- What it does: gives a robot's last reducer the standard face for tools.
- Datum: the tool face, z = 0, material behind it.
- Tool side: ISO 9409-1-160-6-M10, that is 200 mm outside, a 100 mm H7 pilot, six M10 on 160 and a 10 mm locating hole on 160. Tools may use the pilot to a depth of 8 mm.
- Reducer side: the rotating carrier's face is at z = −29, 126 mm across, with eight M10 on 76 and, inside them, a 48 × 3 mm O-ring in a groove. The fixed case ends at z = −35.
- Oil behind the face must stay in; a 30 × 8 mm press-in cap is available.
- A gauge pin, pointed and 6 mm thick, finds the zero position on the rim at z = −12, opposite the locating hole.
- Load 2,060 N at the face; peak torque 1,750 N m.
- 1,500 a year.

Round on both sides, it is turned from a C45 slug; the hole patterns and the notch follow on the mill.

The pilot must stay free for tools, so the carrier screws' heads may not stand in it. I sink them 10 mm, flush with its floor, which leaves 11 mm of steel under each head. Eight M10 at about 44 kN hold 8 × 44 × 0.15 × 0.038 = 2.0 kN m by friction, above the peak of 1.75.

A 4 mm deep recess centres the flange on the carrier. Its 150 mm collar ends at z = −33, 2 mm short of the fixed case. The 200 mm disc is 24 mm thick, so the M10 tool threads, 16 mm deep, end blind.

The middle has a 30 mm bore from behind with a shoulder at 24 mm. The cap presses in against it and, with the carrier's O-ring on the flat face round it, closes the oil room. The zero mark is a V-notch across the rim.

CAD program (FreeCAD, mm):

```python
"""Tool flange."""

import FreeCAD as App
import Part
from FreeCAD import Vector
from math import cos, radians, sin

FLANGE_DISTANCE = 230
PITCH = {10: 1.5}
CLEARANCE = {10: 11}
TINY_HEIGHT, TINY_CARRIER, TINY_CARRIER_BOLTS = 44, 126, (10, 8, 76)  # axis 6; bolts are size, count, circle
PILOT = 4  # depth of the recess that centres a carrier
SWING_NOSE = 157
FLANGE_D, FLANGE_PILOT, FLANGE_BOLTS = 200, 100, (10, 6, 160)  # ISO 9409-1-160-6-M10


def polar(radius, angle):
    return radius * cos(radians(angle)), radius * sin(radians(angle))


def ring(z, bolts):
    """A bolt circle that straddles the x axis."""
    size, count, circle = bolts
    return [Vector(*polar(circle / 2, (k + 0.5) * 360 / count), z) for k in range(count)]


def outline(points):
    """A polygon."""
    return Part.Face(Part.makePolygon([*points, points[0]]))


def turn(points):
    """An outline of (radius, z) revolved about z."""
    return outline([Vector(r, 0, z) for r, z in points]).revolve(Vector(0, 0, 0), Vector(0, 0, 1), 360)


def drilled(places, d, depth):
    return [Part.makeCylinder(d / 2, depth, place, Vector(0, 0, -1)) for place in places]


def zeroing_notch(x, z, d, length):
    """A vee along z with conical ends, cut into the rim on the -x side."""
    r = d / 2
    root, top = x + r, x - 1
    z0, z1 = z - length / 2, z + length / 2
    notch = outline([Vector(root, 0, z0), Vector(top, r + 1, z0), Vector(top, -r - 1, z0)]).extrude(Vector(0, 0, length))
    for end, way in ((z0, -1), (z1, 1)):
        half = outline([Vector(root, 0, end), Vector(top, r + 1, end), Vector(top, 0, end)])
        notch = notch.fuse(half.revolve(Vector(root, 0, end), Vector(way, 0, 0), 180))
    return notch


GAUGE_ARM = 151  # foot of the arm that holds the gauge pin over this flange's rim
GAUGE = 67
MARK = GAUGE_ARM + GAUGE - FLANGE_DISTANCE

CARRIER6 = SWING_NOSE + TINY_HEIGHT - FLANGE_DISTANCE
FLANGE_CAP = (30, 8)  # closes the hand's oil room, against a shoulder in the flange's bore
FLANGE_RECESS, FLANGE_WEB = 8, 11  # the carrier screws' heads lie flush with the floor of the ISO 9409-1 pilot
BORE = 24
CHAMFER = 1

start, shoulder = CARRIER6 - PILOT, -24
cap_r, cap_z = FLANGE_CAP[0] / 2, CARRIER6 + FLANGE_CAP[1]

outside = [
    (75 - CHAMFER, start),
    (75, start + CHAMFER),
    (75, shoulder),
    (FLANGE_D / 2 - CHAMFER, shoulder),
    (FLANGE_D / 2, shoulder + CHAMFER),
    (FLANGE_D / 2, -CHAMFER),
    (FLANGE_D / 2 - CHAMFER, 0),
]
inside = [
    (TINY_CARRIER / 2 + CHAMFER, start),
    (TINY_CARRIER / 2, start + CHAMFER),
    (TINY_CARRIER / 2, CARRIER6),
    (cap_r + CHAMFER, CARRIER6),
    (cap_r, CARRIER6 + CHAMFER),
    (cap_r, cap_z),
    (BORE / 2 + CHAMFER, cap_z),
    (BORE / 2, cap_z + CHAMFER),
    (BORE / 2, -FLANGE_RECESS - CHAMFER),
    (BORE / 2 + CHAMFER, -FLANGE_RECESS),
    (FLANGE_PILOT / 2, -FLANGE_RECESS),
    (FLANGE_PILOT / 2, -CHAMFER),
    (FLANGE_PILOT / 2 + CHAMFER, 0),
]
part = turn(outside + inside[::-1])

# head seats and carrier screws
places = ring(CARRIER6 + FLANGE_WEB, TINY_CARRIER_BOLTS)
part = part.cut([Part.makeCylinder(9, 11, place) for place in places])
part = part.cut(drilled(places, CLEARANCE[10], FLANGE_WEB + 1))

# tool screws
places = ring(0, FLANGE_BOLTS)
part = part.cut(drilled(places, 10, 16))
part = part.cut(drilled(places, 10 - PITCH[10], 16 + 3 * PITCH[10]))

# locating hole
DOWEL = FLANGE_BOLTS[2] / 2
locating_hole = turn([(0, 0), (5.5, 0), (5, -0.5), (5, -12), (0, -12)])
part = part.cut(locating_hole.translated(Vector(DOWEL, 0, 0)))

part = part.cut(zeroing_notch(-FLANGE_D / 2, MARK, 5, 8))

result = part
Part.show(result)
```
